Sliding a coil onto a solenoid valve must also connect it, so this part holds two contacts in the path of the coil's plug. It drops from above into a well in the valve body, 13 mm wide with R3 corners, which lies 5.5 to 16.5 mm behind the body's end face and reaches from 5.5 mm below the plug's axis to a cover 9.8 mm above it; the plug's shroud, 10.8 mm outside and 8 inside, ends 11 mm behind the face and has its floor at 5.2, and its two 1.5 mm pins, 3.6 mm apart across the well, end at 10.5. The contacts are 2.5 mm in diameter and 7.1 long with 2 mm solder tails, carry 1.15 A at 24 V in a dry space and send their leads upward; 40,000 a year are needed, and each must stay put when its coil is pulled off.

The contacts must reach into the shroud, yet the part has to enter from above, across the plug's path. So it goes in before the coil, and a nose 7.8 mm across and 5.4 long points at the plug. The nose enters the shroud by 4.9 mm, and the pins then reach 4.4 mm into the contacts.

Glass-filled nylon insulates and grips the contacts' barbs in holes of 2.48 mm. Nose and wall together are 5.4 + 1.7 = 7.1 mm long, the length of a contact, so the solder tails stand free in a channel behind. The channel is open at the top for the leads.

Pushing a coil on presses the block against the rear of the well. Pulling it off would drag the block forward, so a stay above the shroud reaches to within 0.15 mm of the front wall. The block is 15 mm high under a cover at 15.3, which keeps it down. Its rear corners are cut off by 2 mm, which clears the well's radii by 0.04 mm when the block is centred. Pushed back, it rests on the feet of these radii, 0.11 mm short of the flat wall, and they stop it just as well.

The model, in CadQuery:

```python
"""Coil socket: origin on the plug's axis at the block's front face, 11.5 mm behind the body's end face; z toward the coil, y up."""

from math import radians, tan
import cadquery as cq

BODY_L = 97
END_X = BODY_L / 2
LEAD_D = 11
WELL_X = 37.5
WELL_L = 11
WELL_W = 13
DRAFT = 1
COIL_PIN_X = 1.8
COIL_PIN_TIP = 0.3
SOCKET_Z, SOCKET_PLAY, SOCKET_CORNER, SOCKET_WALL = -11.5, 0.15, 2, 1.7
SOCKET_T = END_X + SOCKET_Z - (WELL_X - WELL_L / 2) - SOCKET_PLAY
SOCKET_H, STAY_W, STAY_T, CHANNEL_W, SOCKET_NOSE_D, SOCKET_NOSE_L = 15, 6, 2.5, 6.6, 7.8, 5.4
CONTACT_D = 2.5
CONTACT_HOLE = CONTACT_D - 0.02  # the contacts grip by their barb


def slope(degrees):
    return tan(radians(degrees))


POLES = [(-COIL_PIN_X, 0), (COIL_PIN_X, 0)]


def turned(*steps):
    """A round solid about z, through its (diameter, z) corners."""
    return cq.Workplane("XZ").polyline([(d / 2, z) for d, z in steps]).close().revolve(360, (0, 0), (0, 1))


top, tip = SOCKET_H - LEAD_D / 2, SOCKET_NOSE_D - SOCKET_NOSE_L * slope(DRAFT)
socket = (
    cq.Workplane("YX")
    .center(top - SOCKET_H / 2, 0)
    .rect(SOCKET_H, WELL_W - 2 * SOCKET_PLAY)
    .extrude(SOCKET_T, taper=DRAFT / 2)
    .faces("<Z")
    .edges("|Y")
    .chamfer(SOCKET_CORNER)
)

# channel for the leads, drawn at its wide end
flare = 2 * SOCKET_T * slope(DRAFT)
channel = (
    cq.Workplane("XY", origin=(0, SOCKET_H / 2 - CONTACT_D, -SOCKET_WALL - SOCKET_T))
    .rect(CHANNEL_W + flare, SOCKET_H + flare)
    .extrude(SOCKET_T, taper=DRAFT)
)

# stay that bears on the well's wall when the coil is pulled off
stay = (
    cq.Workplane("XY")
    .center(0, top - STAY_T / 2)
    .rect(STAY_W, STAY_T)
    .extrude(WELL_L - SOCKET_T - 2 * SOCKET_PLAY, taper=DRAFT)
)

# nose that enters the coil's shroud
nose = turned((0, 0), (SOCKET_NOSE_D, 0), (tip, SOCKET_NOSE_L - COIL_PIN_TIP), (tip - 2 * COIL_PIN_TIP, SOCKET_NOSE_L),
              (0, SOCKET_NOSE_L))

holes = cq.Workplane("XY").pushPoints(POLES).circle(CONTACT_HOLE / 2).extrude(SOCKET_H, both=True)

result = socket.cut(channel).union(stay).union(nose).cut(holes)
```
